The thumb of an electric hand swings through 53° on a fixed steel pillar and needs a bearing there. Two of these go into each thumb lever, one from each side: 60 a year.

The aluminium lever is 7 mm thick with an 8 mm bore. The pillar's journal is 6.44 mm. On both sides of the lever a fixed shoulder stands 0.6 mm from its face, and the bearing must also guide the lever between these shoulders.

In a full pinch a link pulls on the lever from beside it with about 660 N, which tips the lever and loads the bearing on that side with 1.1 kN. The thumb hardly moves at that moment. Otherwise it swings slowly, nearly unloaded. It is greased once at assembly, inside a closed glove.

Slow swinging and a high standing load suit a bronze bush; between a 6.44 mm journal and an 8 mm hole there is no room for rolling elements anyway.

The body is 8.04 mm, a 0.04 mm press in the lever. The bore is reamed to 6.5 mm and closes by about 0.02 mm as the bush goes in, which leaves some 0.04 mm to run in. Seat and bore come from one chucking, so that the two bushes line up.

Each body is 3.3 mm long, so two of them nearly fill the 7 mm lever and leave 0.4 mm between them for grease. With 0.25 mm chamfers the bore bears over 3.3 mm: 1,100 N / (6.5 × 3.3) mm² = 51 MPa. That is high, and accepted only because the joint stands almost still then.

A flange, 9 mm across and 0.5 mm thick, runs against the shoulder and leaves 0.1 mm of float on each side.

The part in FreeCAD (millimetres):

```python
"""Thumb bush."""

import FreeCAD as App
import Part
from FreeCAD import Vector

PRESS = 0.04
EDGE = 0.3


def length(steps):
    return sum(step[1] for step in steps)


BUSH_L = 3.3
BUSH_FLANGE = (9, 0.5)
THUMB_BUSH_D, THUMB_BORE, THUMB_BUSH_EDGE = 8, 6.5, 0.25
THUMB_BUSH = [BUSH_FLANGE, (THUMB_BUSH_D + PRESS, BUSH_L)], [(THUMB_BORE, BUSH_L + BUSH_FLANGE[1])]


def flank(steps, way, edge=EDGE):
    """The (radius, z) corners of a stepped outside (way 1) or bore (way -1), with every proud corner chamfered."""
    points, z = [], 0
    for k, (d, long) in enumerate(steps):
        drops = [way * (d - steps[j][0]) / 2 if 0 <= j < len(steps) else 9 for j in (k - 1, k + 1)]
        a, b = (max(min(edge, drop / 2, long / 4, d / 10), 0) for drop in drops)
        points += [(d / 2 - way * a, z)] * (a > 0) + [(d / 2, z + a), (d / 2, z + long - b)] + [(d / 2 - way * b, z + long)] * (b > 0)
        z += long
    return points


def half_section(outside, bore, edge=EDGE):
    """The section of a turned piece, to revolve about Z."""
    inside = flank(bore, -1, edge) if bore else [(0, 0), (0, length(outside))]
    points = [Vector(r, 0, z) for r, z in flank(outside, 1, edge) + inside[::-1]]
    return Part.Face(Part.makePolygon(points + points[:1]))


bush = half_section(*THUMB_BUSH, edge=THUMB_BUSH_EDGE).revolve(Vector(0, 0, 0), Vector(0, 0, 1), 360)

result = bush
Part.show(result)
```
